The rear plate of a gel sandwich holds a gel 170 mm wide and 0.4 mm thick against a front plate 220 mm wide and 504 mm high, with 25 mm wide spacers down both edges. Heights are from the lower edge: buffer behind the plate stands at 487 mm and must flow over onto the gel's top at 477 mm, without escaping round the sides. A sponge seal runs up behind the plate, 103 mm either side of centre, and a lid slides across at 505 mm. Pressure reaches 4.1 kPa at 67 mm, clamps press along the edges, and the gel runs at up to 55 °C. The plate is washed with detergent and ethanol after each run. Production is 200 a year.

Flatness and washing with ethanol both point to float glass, cut to 220 x 504 and ground on its edges.

A notch 170 wide comes down to 480, 3 mm above the gel, so buffer stands 7 mm deep over the notch's edge. The two ears left beside it are 25 wide and rise to the full 504. They cover the seal lines at 103 and carry them 17 mm above the buffer, so the seal needs no corner pieces at the notch. The notch's corners have 8 mm radii: a grinding wheel can reach them, and a sharp corner in glass would start a crack.

Thickness follows from the head. Across the 170 mm span, 4.1 kPa bends a 5 mm plate by about 0.06 mm and stresses it to 3.6 MPa, even with no help from the gel. At 3 mm it would bow 0.28 mm, most of the gel's thickness.

CAD program (FreeCAD, mm):

```python
"""Short plate. Its two ears carry the seal up past the buffer's level."""

import FreeCAD as App
import Part
from FreeCAD import Vector

GEL_W = 170
GEL_L = 480
COLUMN_W, COLUMN_H, GLASS_T = 220, 505, 5
GLASS_H, NOTCH_R = COLUMN_H - 1, 8  # the lid slides over the plates; the rear one is notched down to the gel

plate = Part.makeBox(COLUMN_W, GLASS_H, GLASS_T, Vector(-COLUMN_W / 2, 0, 0))
notch = Part.makeBox(GEL_W, GLASS_H, GLASS_T, Vector(-GEL_W / 2, GEL_L, 0))
plate = plate.cut(notch)

corners = [
    e for e in plate.Edges
    if abs(e.CenterOfMass.y - GEL_L) < 1e-4 and abs(e.CenterOfMass.z - GLASS_T / 2) < 1e-4
]
plate = plate.makeFillet(NOTCH_R, corners)

result = plate
Part.show(result)
```
